- Second lid over a spin basket: it keeps hands and washing apart while the basket slows down.
- Datum: the middle of the hinge axis. Distances run forward from it.
- Hinge: open-topped notches for 7 mm pins, in walls whose inner faces are 159.6 mm left and right. A frame closes the notches from above.
- The lid must swing up by 98° through that frame's opening, 322 mm wide and ending 313 mm forward.
- Basket mouth: 204 mm across, centred 114 mm forward and 4 mm left.
- Two rests, 296 to 310 mm forward, 3.8 mm below the axis. The tray's floor is 8.3 mm below.
- The outer lid comes down to 30 mm above the axis.
- Rinse water that lands on it should run into the basket.
- Detergent; wet fingers.
- 200,000 a year.

Opened hundreds of times a year with wet hands, this lid should be light and have no loose hinge parts. It is one PP moulding, 318 mm wide and 2 mm thick, with a 7.4 mm edge. It passes the frame with about 2 mm a side.

The hinge pins are moulded on: 7 mm in diameter and 6 mm long, cored from below so that they don't sink. They drop into the notches, and the frame then traps them.

A thin plate this size would sag over the mouth. Eight ribs run from front to back underneath, four on either side of the holes, down to 7 mm below the axis, which leaves 1.3 mm above the tray.

Thirty-six holes of 6 mm, in three rings over the basket's axis, let water through and keep fingers out. At the front a hood rises 16 mm, open toward the user, so fingers hook under it. It ends 10 mm short of the outer lid.

The model, in build123d:

```python
"""Inner lid, drawn where it lies in the machine: the middle of its hinge axis is at (226, 114, 814.3). +x is right, +y is the back, z is up."""

import math
from build123d import *

DRAFT = 1.5
RIB_ROOT = 2.4
SPIN_AT = (222, 0)
TOP_Z = 825
SKIRT_Z = TOP_Z - 7
SPIN_LID_X = (52, 400)
OPENING_R = 200
LID_LEDGE = 12
HINGE_PIN_D = 7
INNER_HINGE = (114, SKIRT_Z - 3.7)
GRIP_Y = -160
HOOD_H = 16
INNER_LID_RIBS = (90, 107, 124, 141)


def tan(angle):
    return math.tan(math.radians(angle))


def outline(corners, radius=0):
    """A closed outline through corners (u, v) or (u, v, radius)."""
    face = Face(Wire.make_polygon([c[:2] for c in corners]))
    face = face if face.normal_at().Z > 0 else Face(Wire.make_polygon([c[:2] for c in corners[::-1]]))
    for corner in corners:
        if r := corner[2] if len(corner) > 2 else radius:
            face = face.fillet_2d(r, [face.vertices().sort_by_distance(corner[:2])[0]])
    return face


def rectangle(x0, x1, y0, y1, radius=0, grow=0):
    return outline([(x0 - grow, y0 - grow), (x1 + grow, y0 - grow), (x1 + grow, y1 + grow), (x0 - grow, y1 + grow)], radius and max(radius + grow, 0.5))


def drafted(face, z0, z1, angle=DRAFT, edge=0):
    """The outline drawn from z0, where it has its true size, to z1, narrowing by the draft. edge rounds the far end."""
    face = face if face.normal_at().Z > 0 else -face
    prism = Solid.extrude_taper(face, (0, 0, abs(z1 - z0)), angle) if angle else Solid.extrude(face, (0, 0, abs(z1 - z0)))
    if edge:
        prism = prism.fillet(edge, prism.faces().sort_by(Axis.Z)[-1].edges())
    return (prism if z1 > z0 else prism.mirror(Plane.XY)).translate((0, 0, z0))


def turned(profile, at=(0, 0), start=0, end=360):
    """A profile of (radius, z) or (radius, z, corner radius), revolved about an upright axis."""
    return Solid.revolve(Plane.XZ * outline(profile), end - start, Axis.Z).rotate(Axis.Z, start).translate((*at, 0))


def peg(d, z0, z1, at=(0, 0), angle=0):
    """A round boss or hole, d across at z0, narrowing by the draft toward z1."""
    return turned([(0, z0), (d / 2, z0), (d / 2 - abs(z1 - z0) * tan(angle), z1), (0, z1)], at)


def rib(a, b, root_z, tip_z, thick=RIB_ROOT, angle=1):
    """A straight drafted rib from a to b."""
    length, way = math.dist(a, b), math.degrees(math.atan2(b[1] - a[1], b[0] - a[0]))
    return drafted(rectangle(0, length, -thick / 2, thick / 2), root_z, tip_z, angle).rotate(Axis.Z, way).translate((*a, 0))


def around(solid, count, first=0):
    return [solid.rotate(Axis.Z, first + 360 * k / count) for k in range(count)]


def placed(solids, x=0, y=0, turn=0, z=0):
    return [s.rotate(Axis.Z, turn).translate((x, y, z)) for s in solids]


def cut(*solids):
    add(list(solids), mode=Mode.SUBTRACT)


def join(*solids):
    add(list(solids))


INNER_LID_X = (SPIN_LID_X[0] + LID_LEDGE + 3, SPIN_LID_X[1] - LID_LEDGE - 3)


def hinge_pin(centre, x, side, length):
    """A stub along x from a lid's side, cored out from below."""
    r = HINGE_PIN_D / 2
    pin = turned([(0, -1.8), (r, -1.8), (r, length - 0.6), (r - 0.6, length - 0.1), (0, length)])
    core = drafted(rectangle(*sorted((x + side * 0.6, x + side * (length - 2))), centre[0] - 1.2, centre[0] + 1.2), centre[1] - r - 1, centre[1] + 1, 2)
    return (Plane((x, *centre), x_dir=(0, 1, 0), z_dir=(side, 0, 0)) * pin).cut(core)


SPIN_GRIP_X = sum(SPIN_LID_X) / 2


def hood_window():
    """It opens the front of the hood that the inner lid is lifted by."""
    top = INNER_HINGE[1] + 3.6
    return drafted(rectangle(SPIN_GRIP_X - 17, SPIN_GRIP_X + 17, GRIP_Y - 24, GRIP_Y - 12), top + HOOD_H + 2, top)


def inner_lid_form(inset):
    y, z = INNER_HINGE
    pan = drafted(rectangle(*INNER_LID_X, 4 - OPENING_R, y + 4.5, 4, -inset), z - 3.8 - inset, z + 3.6 - inset, DRAFT, 0 if inset else 1.5)
    return pan.fuse(drafted(rectangle(SPIN_GRIP_X - 29, SPIN_GRIP_X + 29, GRIP_Y - 20, GRIP_Y + 14, 8, -inset), z, z + 3.6 + HOOD_H - inset, 12, 3 - inset))


y, z = INNER_HINGE
with BuildPart() as lid:
    add(inner_lid_form(0))
    cut(inner_lid_form(2), hood_window())
    join(*[hinge_pin(INNER_HINGE, x, s, 6) for x, s in zip(INNER_LID_X, (-1, 1))],
         *[rib((SPIN_AT[0] + s * x, 24 - OPENING_R), (SPIN_AT[0] + s * x, y + 1), z + 2, z - 7, 1.5) for x in INNER_LID_RIBS for s in (-1, 1)])
    cut(*placed([s for radius, count in ((22, 6), (44, 12), (66, 18)) for s in around(peg(6, z, z + 5, (radius, 0)), count)], *SPIN_AT))

result = lid.part
```
